- Middle pinion of a servo's gear train, with an axis of its own. Datum: that axis, z 0 at the thrust face of its lower bush.
- Lower bush: 2.03 mm bore, 2.3 mm long, downward from z 0.
- Upper bush: 2.03 mm bore, 2.5 mm long, upward from its 3 mm thrust land at z 5.25.
- The driving wheel must turn with it; its hub takes up z 0 to 2.4.
- It drives a wheel of 47 teeth, module 0.3, 20 degrees, profile shift -0.4, 8.85 mm away, from z 2.7 to 5.1. The ratio is 47:12.
- Stall torque 0.27 N m, 147 N at the teeth; up to 1,620 rpm.
- Lithium grease, inside a sealed case.
- Quantity: 5,000 a year, one in each servo.

With bushes at both ends, the pinion can turn on pivots of its own and stay solid: 3.09 mm across the tooth roots, with no bore to thin it.

It is one piece of 16MnCr5. The 12 teeth are shifted by +0.4, which clears them of undercut and matches the wheel's -0.4. The hob cuts them right through over 5.1 mm. The lower 2.4 mm are then turned down to 3.8 mm and pressed into a toothed hole in the driving wheel's hub, where the flanks carry the torque. A weld holds the joint, and both pieces are case-hardened together.

The pivots are ground to 1.98 mm, for 0.05 mm of play in the bushes. They are 2.2 mm long below and 2.5 mm above, so neither reaches past the end of its bush. The toothed body stops 0.15 mm short of the upper land, which is the end play.

The part in build123d (millimetres):

```python
"""Pinion 2. Cut on its shaft; its origin is the shoulder that stands on the lower bush."""

from collections import namedtuple
from math import acos, cos, pi, radians, sin, tan
from build123d import *

PRESSURE_ANGLE = 20
BACKLASH = 0.015
Gear = namedtuple("Gear", "module teeth shift backlash", defaults=[BACKLASH])
PINION_2 = Gear(0.3, 12, 0.4)


def tip_d(gear):
    return gear.module * (gear.teeth + 2 + 2 * gear.shift)


def root_d(gear):
    return tip_d(gear) - 4.5 * gear.module


HAT_H = 5.9
HAT_BORE_H = 3.5
PINION_2_L = 5.1
Stub = namedtuple("Stub", "d pilot press length")
STUB_2 = Stub(3.8, 3.3, 0.01, HAT_H - HAT_BORE_H)
LEAD_IN = 0.3
SMALL_LEAD_IN = 0.15
PIVOT_D, PIVOT_L = 1.98, (2.2, 2.5)  # pinion 2 is solid, and turns in bronze on two pivots of its own, lower and upper
CUT = Mode.SUBTRACT


def polar(r, angle):
    return r * cos(angle), r * sin(angle)


def half_tooth(gear, r, thinner=0):
    """Half the angle that an involute tooth spans at radius r."""
    angle, pitch_r = radians(PRESSURE_ANGLE), gear.module * gear.teeth / 2
    there = acos(min(1, pitch_r * cos(angle) / r))
    thickness = gear.module * (pi / 2 + 2 * gear.shift * tan(angle)) - gear.backlash - thinner
    return thickness / (2 * pitch_r) + tan(angle) - angle - tan(there) + there


def teeth_plan(gear, outside=None):
    """Involute teeth with round roots, the first on +X."""
    tip, root, step = (outside or tip_d(gear)) / 2, root_d(gear) / 2, 2 * pi / gear.teeth
    foot = root + 0.22 * gear.module
    radii = [foot + (tip - foot) * k / 6 for k in range(7)]
    with BuildSketch() as plan:
        with BuildLine():
            for k in range(gear.teeth):
                up, down = ([polar(r, k * step + side * half_tooth(gear, r)) for r in radii] for side in (-1, 1))
                Spline(up)
                ThreePointArc(up[-1], polar(tip, k * step), down[-1])
                Spline(down[::-1])
                ThreePointArc(down[0], polar(root, (k + 0.5) * step), polar(foot, (k + 1) * step - half_tooth(gear, foot)))
        make_face()
    return plan.sketch


def disc(x, d, z, y=0):
    """A round face at height z, to extrude as a boss or a bore."""
    with BuildSketch(Plane.XY.offset(z)) as face:
        with Locations((x, y)):
            Circle(d / 2)
    return face.sketch


def turned(*points):
    """A half section, as (diameter, height) corners, ready to revolve about Z."""
    with BuildSketch(Plane.XZ) as section:
        Polygon(*[(d / 2, z) for d, z in points], align=None)
    return section.sketch


def pinion_teeth(gear, length, stub):
    """A pinion whose lowest teeth are turned down to go into its wheel."""
    with BuildPart() as pinion:
        extrude(teeth_plan(gear), length)
        revolve(turned((stub.d - 2 * SMALL_LEAD_IN, 0), (10, 0), (10, stub.length), (stub.d, stub.length), (stub.d, SMALL_LEAD_IN)), Axis.Z, mode=CUT)
    return pinion.part


with BuildPart() as pinion:
    extrude(disc(0, PIVOT_D, -PIVOT_L[0]), PINION_2_L + sum(PIVOT_L))
    chamfer(pinion.edges().filter_by(GeomType.CIRCLE), LEAD_IN)
    add(pinion_teeth(PINION_2, PINION_2_L, STUB_2))

result = pinion.part
```
